- Job: one of two uprights in the mast of a small robot forklift. A fork carriage is clamped to it at any height.
- Datum: the M4 pivot screw at its foot, 39.5 mm above the floor.
- Foot bracket: 15 mm high, centred on the datum, against the outer face. Its back and bends leave 13 mm free around the pivot for the rail to turn.
- Top tie: the same height, on one M4 screw.
- Carriage: also 15 mm high, with one M4 screw and a 9 mm washer. It needs at least 80 mm of travel between foot and tie.
- The mast's top must stay under 200 mm from the floor.
- Loads: 0.45 N m at the foot, in the rail's own plane; 2,500 N clamping at the carriage screw.
- 1,000 a year.

The load acts in the rail's own plane, so a flat strip standing on edge is stiff where it matters. Laser cutting 2 mm 5052-H32 makes the outline, slot and holes in one pass; the rail is then deburred, so the carriage slides freely, and anodised.

With 125 mm between end holes and three brackets 15 mm high, the carriage travels 125 - 30 = 95 mm. The upright rail's top is at 174 mm.

The slot is 4.3 mm wide for the M4 screw and 110 mm long. It stops short of the end holes, with 5.3 mm of metal between, and reaches past the carriage's travel, so the brackets act as stops and not the slot's ends.

A width of 16 mm leaves 5.85 mm either side of the slot for the washer to bear on. At the foot, 450 N mm on 84 mm³ is about 5 MPa. The rounded end reaches 9 mm past the pivot, inside the 13 mm free.

The model, in CadQuery:

```python
"""Mast rail. y along the rail from its pivot."""

import cadquery as cq

T = 2
CORNER_R = 1.5
PIVOT_HOLE = 4.3
RAIL_L = 125  # between the end holes
RAIL_W = 16
RAIL_TIP = 9  # beyond the end holes
SLOT_W = 4.3
SLOT_END = 7.5

slot = (
    cq.Workplane("XY")
    .center(0, RAIL_L / 2)
    .rect(SLOT_W, RAIL_L - 2 * SLOT_END)
    .extrude(T)
    .edges("|Z")
    .fillet(CORNER_R)
)

rail = (
    cq.Workplane("XY")
    .center(0, RAIL_L / 2)
    .slot2D(RAIL_L + 2 * RAIL_TIP, RAIL_W, 90)
    .extrude(T)
    .cut(slot)
    .faces(">Z")
    .workplane(origin=(0, 0, T))
    .pushPoints([(0, 0), (0, RAIL_L)])
    .hole(PIVOT_HOLE)
)

result = rail
```
